Axle for the rotor of a small drone motor, which spins at up to 51,000 rpm, bare and on a full battery. Measure from the motor's mounting face, z = 0, downward negative, in mm.

Two ball bearings with 3.000 bores sit at z = -0.2 to -3.2 and -5.4 to -8.4. The rotor must slide out of them for service. Below them the axle is fixed for good in the rotor's aluminium cap: bore 2.98 from -8.4 to -12.3, then 2.7 to -12.8, then 1.55 through to -16.6. The propeller seats there and is centred by the axle in a 1.56 hole, 3.3 deep.

An M2 x 4 screw with a 0.4 washer, 4.2 across, keeps the rotor from dropping out. The washer must clear the upper bearing by 0.2.

Drive torque and thrust pass through the cap, so the axle sees side loads: imbalance and blade strikes. We build 8,000 motors a year.

Side loads and a sliding fit in hard bearing rings call for a hard, true surface. I use 420 stainless, turned, hardened, and ground on the diameter that fits.

That diameter is 2.996 mm from the upper end down into the cap: 0.004 mm loose in the bearings, so the rotor slides out, and 0.016 mm tight in the cap. The full diameter grips over 3.6 mm. Below it a short step of 2.6 mm stops on the floor of the cap's bore and sets the depth.

The lower end is a 1.5 mm pilot that stands 3 mm out of the propeller seat, 0.3 mm short of the hole's end.

The upper end lies at z = 0. The washer clamps on it, 0.2 mm above the bearing, so no screw force reaches the balls. The M2 thread is 4.5 mm deep and leaves 0.5 mm of wall.

The model, in build123d:

```python
"""Motor shaft."""

import math
from build123d import *

BEARING = (3, 7, 3)
TOP_SEAT = -3.2
PROP_SEAT = -16.6
FIT_END = -12.3
SEAT_D = 2.7
SHAFT_SEAT = -12.8
END_PLAY = 0.2
PILOT_D = 1.5
PILOT_L = 3
SHAFT_TAP = 4.5
SHAFT_TOP = TOP_SEAT + BEARING[2] + END_PLAY  # the washer clamps on the shaft's end, and no screw force reaches the balls


def rounded(corners):
    """A face from corners (x, y, radius)."""
    points = [Vector(c[0], c[1]) for c in corners]
    runs = []
    for k, (here, corner) in enumerate(zip(points, corners)):
        back, on = (points[k - 1] - here).normalized(), (points[(k + 1) % len(points)] - here).normalized()
        radius, half = corner[2] if len(corner) > 2 else 0, math.radians(back.get_angle(on)) / 2
        reach = radius / math.tan(half)
        runs.append((here + back * reach, here + (back + on).normalized() * (radius / math.sin(half) - radius), here + on * reach) if radius else (here,))
    edges = []
    for run, following in zip(runs, runs[1:] + runs[:1]):
        if len(run) == 3:
            edges.append(Edge.make_three_point_arc(*run))
        edges.append(Edge.make_line(run[-1], following[0]))
    face = Face(Wire(edges))
    return face if face.normal_at().Z > 0 else -face


def turned(profile):
    """A solid of revolution about z from corners (r, z, radius)."""
    with BuildPart() as body:
        revolve(Plane.XZ * rounded(profile), Axis.Z)
    return body.part


SHAFT_D = BEARING[0] - 0.004  # g5: the rotor slides out once its screw is off
SHAFT_STEP = SEAT_D / 2 - 0.05
SHAFT = [(PILOT_D / 2 - 0.2, PROP_SEAT - PILOT_L), (PILOT_D / 2, PROP_SEAT - PILOT_L + 0.2), (PILOT_D / 2, SHAFT_SEAT), (SHAFT_STEP, SHAFT_SEAT), (SHAFT_STEP, FIT_END),
         (SHAFT_D / 2, FIT_END + 0.3), (SHAFT_D / 2, SHAFT_TOP - 0.1), (SHAFT_D / 2 - 0.1, SHAFT_TOP)]

with BuildPart() as shaft:
    add(turned([(0, PROP_SEAT - PILOT_L), *SHAFT, (0, SHAFT_TOP)]))
    add(turned([(0, SHAFT_TOP), (1, SHAFT_TOP), (1, SHAFT_TOP - SHAFT_TAP), (0.8, SHAFT_TOP - SHAFT_TAP), (0.8, SHAFT_TOP - SHAFT_TAP - 1), (0, SHAFT_TOP - SHAFT_TAP - 1.5)]), mode=Mode.SUBTRACT)

result = shaft.part
```
